Each wing of a drone that is taken apart for transport has two 10 mm steady pins, 210 mm apart, which slide into a 6 mm plywood wall inside the fuselage. This part lines the wall where a pin enters. When one lift rotor pulls alone it twists the wing by 113 N m, so a pin presses sideways with about 540 N. The pins come from outside, have chamfered tips and pass right through. The fuselage skin lies only about 1 mm off the wall's outer face, so nothing may stand proud there; the inner side is free. The fit must stay close over years of assembly, in damp air. 400 are needed a year.

Bare plywood would wear at the pin, and each 540 N load would press 9 MPa into a 10 × 6 mm area. A bush of 14 mm outside diameter lowers that to 6.4 MPa and gives the pin a metal bore to slide in.

I turn it from 6061 aluminium bar in one chucking, and anodise it against damp. The bore is 10.1 mm, which lets the pin slide by hand with little rock.

The sleeve is 6 mm long and ends flush with the wall's outer face. An 18 mm collar, 2 mm thick, lies on the inner face. It sets the depth when the bush is glued in from inside, and keeps it from being drawn outward with the pin. The sleeve's outer edge has a 0.5 mm chamfer to lead it into the hole.

The part in CadQuery (millimetres):

```python
"""Root bush. Lines the plywood wall for a steady pin. z = 0 is the wall's inner face, and z runs outward."""

import cadquery as cq

THICK_PLY = 6
COLLAR = 2
BUSH_D, BUSH_COLLAR_D, BUSH_BORE, BUSH_LENGTH = 14, 18, 10.1, THICK_PLY

bush = (
    cq.Workplane("XY")
    .circle(BUSH_D / 2)
    .extrude(BUSH_LENGTH)
    .faces(">Z")
    .edges()
    .chamfer(0.5)
    .union(cq.Workplane("XY").circle(BUSH_COLLAR_D / 2).extrude(-COLLAR))
    .faces(">Z")
    .workplane(origin=(0, 0, 0))
    .hole(BUSH_BORE)
)

result = bush
```
